A probe positioner needs a foot that stands on a steel platen, inside 130 x 110 mm, and guides a 78 mm saddle over 25.4 mm fore and aft. In millimetres from its rear end, centreline and sole: two guide bars of 116 x 8 x 8 start 0.5 forward, outer faces 18.8 to each side, undersides 18.2 up, with M3 cover screws through them at 14 and 103, 15.3 out; a feed screw lies 6 left and 22.2 up, its nut, 10.4 wide, 4.5 left; bearing block and end plate take M2.5 screws 10.2 to each side, 15.9 up; the saddle's clamp screws, at mid travel at 33.1, 58.5 and 83.9, 23.8 left, are tightened from below. Four 13.9 x 6 mm pot magnets of 48 N hold the 2.5 kg unit against an anchored cable's 15 N, yet a hand slides it with under 75 N; 300 are made a year.

This bed must grip the platen and still slide by hand. It is milled from 6061-T6 and black anodised; in steel, a 117 x 100 x 17.6 mm block would weigh 1.6 kg. At 117 mm it is longer than the 103.4 mm that the saddle sweeps, and longer than the bars, so block and end plate seat on the base alone. A raised land, 21.6 mm wide, locates the bars' backs, and an 11 mm channel clears the nut by 0.3 mm a side. Friction of 0.15 to 0.3 under 4 x 48 + 25 N gives 33 to 65 N to slide it. The magnet pockets stand in the corners, 64 mm from the middle, and the sole is relieved over 90 mm, because grip far out resists a twist best. Three 3.2 mm holes admit the key. A blade twisted in the front edge's notch breaks the magnets' hold.

The part in FreeCAD (millimetres):

```python
"""Base."""

import FreeCAD as App
import Part
from FreeCAD import Vector

BASE_L, BASE_W, BASE_H = 117, 100, 17.6
GAP = 0.6  # between a bed and its carriage; the inner ways stand on a pad of this height
LEAD_IN = 0.3  # chamfer at the mouth of a seat
WAY_GAP = 1
WAY_SET_BACK = 0.5  # the inner ways and their covers end short of the bed, so that knob block and end plate seat on the bed alone
WAY_SCREW_HOLD = 4.7
KEY_HOLE_D = 3.2  # through base and saddle, to tighten the outer way once it is preloaded
COVER_SCREW = (13.5, 15.3)  # from the ways' ends and the bed's middle
COVER_SCREW_HOLD = 7.6
PLATE_SCREW_HOLD = 5.3
BLOCK_SCREW_PITCH = 20.4
BLOCK_SCREW_HOLD = 4.6
NUT_W = 7.4
NUT_CLEAR = 0.3
NUT_KEY_W = 3
CUP_D = 13.9
GLUE_PLAY = 0.1
CUP_POCKET = 6.3  # deeper than the cup, which is bonded with its rim on a shim
CUP_PITCH, SOLE_RELIEF = (99, 82), (90, 0.3)  # cups in the corners and a hollow middle: the sole grips where it best resists a twist
PRY_Y, PRY_L, PRY_W, PRY_H = -20, 9, 12, 2  # a blade twisted in this notch in the sole's front edge breaks the magnets' hold, probe upward
SCREWS = {2.5: 0.45, 3: 0.5}  # thread pitches
SIDES = (-1, 1)
UP = Vector(0, 0, 1)
DOWN = Vector(0, 0, -1)

# The cross-section of the slide: y across it, z up from its bed.
way_face = 18.8  # the grooved face of the inner ways
way_w = 8
way_screw = 2.5
way_holes = 4  # from the grooved face
land_h = 4
channel_floor = 0.6
lead_y = 6
nut_w = NUT_W + NUT_KEY_W  # with the key, which lies beside the backlash nut
block_screw = (BLOCK_SCREW_PITCH / 2, -1.7)
nut_y = lead_y - (nut_w - NUT_W) / 2
channel_w = nut_w + 2 * NUT_CLEAR

bed_holes = (4, 24)  # count and pitch in an inner way
carriage_holes = (3, 25.4)


def row(count, pitch):
    return [(k - (count - 1) / 2) * pitch for k in range(count)]


def slab(width, z, middle=0):
    """A box along the whole bed, between two heights."""
    return Part.makeBox(BASE_L, width, z[1] - z[0], Vector(0, middle - width / 2, z[0]))


def bore(point, outward, d, depth):
    return Part.makeCylinder(d / 2, depth, point, outward * -1)


def drill(point, outward, d, depth):
    tip = Part.makeCone(d / 2, 0, 0.3 * d, point - outward * depth, outward * -1)
    return [bore(point, outward, d, depth), tip]


def countersink(point, outward, d, size=LEAD_IN):
    return Part.makeCone(d / 2 + size, d / 2, size, point, outward * -1)


def tap_depths(d, hold):
    """Thread and core hole for a screw that enters by hold."""
    pitch = SCREWS[d]
    return hold + 1.5 * pitch, hold + 3.5 * pitch


def tap(point, outward, d, hold):
    thread_depth, core_depth = tap_depths(d, hold)
    return [bore(point, outward, d, thread_depth)] + drill(point, outward, d - SCREWS[d], core_depth)


def pry_slot():
    """A round-ended notch, open at the front edge."""
    r = PRY_W / 2
    x = BASE_L - PRY_L + r
    end = BASE_L + PRY_L - r
    low, high = Vector(x, PRY_Y - r, 0), Vector(x, PRY_Y + r, 0)
    arc = Part.Arc(high, Vector(x - r, PRY_Y, 0), low).toShape()
    sides = Part.makePolygon([low, Vector(end, PRY_Y - r, 0), Vector(end, PRY_Y + r, 0), high])
    return Part.Face(Part.Wire([arc] + sides.Edges)).extrude(Vector(0, 0, PRY_H))


# Pad and locating land for the inner ways, and the nut's channel
base = slab(BASE_W, (0, BASE_H))
pad = slab(2 * way_face, (BASE_H, BASE_H + GAP))
land = slab(2 * (way_face - way_w), (BASE_H, BASE_H + land_h))
base = base.fuse(pad).fuse(land).removeSplitter()
# It runs right through the bed, so that a key reaches the stop screw from the far end.
base = base.cut(slab(channel_w, (BASE_H + channel_floor, BASE_H + land_h), nut_y))

holes = []
for side in SIDES:
    for x in row(*bed_holes):
        holes += tap(Vector(BASE_L / 2 + x, side * (way_face - way_holes), BASE_H + GAP), UP, way_screw, WAY_SCREW_HOLD)
    across, up = side * block_screw[0], BASE_H + block_screw[1]
    holes += tap(Vector(0, across, up), Vector(-1, 0, 0), 2.5, BLOCK_SCREW_HOLD)
    holes += tap(Vector(BASE_L, across, up), Vector(1, 0, 0), 2.5, PLATE_SCREW_HOLD)
    inset = WAY_SET_BACK + COVER_SCREW[0]
    for x in (inset, BASE_L - inset):
        holes += tap(Vector(x, side * COVER_SCREW[1], BASE_H + GAP), UP, 3, COVER_SCREW_HOLD)

# Under the screws of the preloaded way
for x in row(*carriage_holes):
    holes.append(bore(Vector(BASE_L / 2 + x, way_face + WAY_GAP + way_holes, BASE_H), UP, KEY_HOLE_D, BASE_H))

for x in row(2, CUP_PITCH[0]):
    for y in row(2, CUP_PITCH[1]):
        cup = Vector(BASE_L / 2 + x, y, 0)
        holes.append(bore(cup, DOWN, CUP_D + GLUE_PLAY, CUP_POCKET))
        holes.append(countersink(cup, DOWN, CUP_D + GLUE_PLAY))

base = base.cut(bore(Vector(BASE_L / 2, 0, 0), DOWN, *SOLE_RELIEF))
base = base.cut(pry_slot())
for hole in holes:
    base = base.cut(hole)

result = base.removeSplitter()
Part.show(result)
```
